On a wire saw's wire-laying slides, this part holds the ball screw's only bearing unit on the base plate.

- The screw's axis lies 22 mm above the plate.
- Datum: the seat of the bearing unit's flange, square to the axis. The unit's spigot, 34 mm across and 17 mm long, enters from there. Its flange has four holes for M4 on 42 mm, at 45°.
- The plate has two holes for M5 screws from below, 25 mm to each side of the axis and 8.5 mm from the datum.
- On the far side the carriage may strike a rubber stop: 12 mm across, M4 stud of 6 mm, 26 mm beside the axis and 13 mm above.
- Thrust: up to 1,400 N both ways.
- The carriage's nut comes within 23 mm of the datum. A sheet cover lies 44 mm above the plate.
- It stays dry. 60 a year.

With only one bearing unit on the screw, this block decides where the screw points. It is milled from a block of 6061 aluminium, with the 34 mm seat bored through, and black anodised.

It is 17 mm thick, as long as the unit's spigot, which leaves the nut 6 mm of room. The width of 64 mm comes from the rubber stop, whose outer edge lies 26 + 6 = 32 mm from the axis. The height of 44 mm leaves 5 mm of metal above and below the bore.

The foot has two M5 threads, 14 mm deep because aluminium threads are soft. The screw's thrust tips the block with 1,400 N x 22 mm = 31 N m. Over the 8.5 mm from screws to edge that is 3.6 kN, or 1.8 kN for each screw, well below the clamping force of a tightened M5.

All M4 holes are tapped through.

CAD program (CadQuery, mm):

```python
"""Traverse bearing block."""

import cadquery as cq

TRAVERSE_PLATE = ((-165, 160), 74, 10)
TRAVERSE_AXIS = 32
BEARING_BLOCK = (72, 89)
BLOCK_HALF = 32
BLOCK_SCREW_Y = 25
BUMPER_AT = (26, 13)
FK10_PCD = 42
FK10_PILOT = 34
PITCH = {5: 0.8}


def core_hole(d, pitch):
    return round(d - pitch, 1)


def taps(body, plane, points, d, depth):
    """Blind tapped holes from the face, drilled three pitches deeper than their thread."""
    pitch = PITCH[d]
    face = cq.Workplane(plane).pushPoints(points)
    threads = face.circle(d / 2).extrude(-depth)
    cores = face.circle(core_hole(d, pitch) / 2).extrude(-(depth + 3 * pitch))
    return body.cut(threads).cut(cores)


thick = BEARING_BLOCK[1] - BEARING_BLOCK[0]
bore = FK10_PILOT

foot = TRAVERSE_AXIS - TRAVERSE_PLATE[2]
stand = (
    cq.Workplane("XY")
    .box(2 * BLOCK_HALF, 2 * foot, thick, centered=(True, True, False))
    .faces(">Z")
    .workplane(origin=(0, 0, 0))
    .hole(bore)
    # The screws of a square flange.
    .polarArray(FK10_PCD / 2, 45, 360, 4)
    .hole(4)
    .pushPoints([BUMPER_AT])
    .hole(4)
)
stand = taps(
    stand,
    cq.Plane(origin=(0, -foot, 0), xDir=(1, 0, 0), normal=(0, -1, 0)),
    [(side * BLOCK_SCREW_Y, thick / 2) for side in (-1, 1)],
    5,
    14,
)

result = stand
```
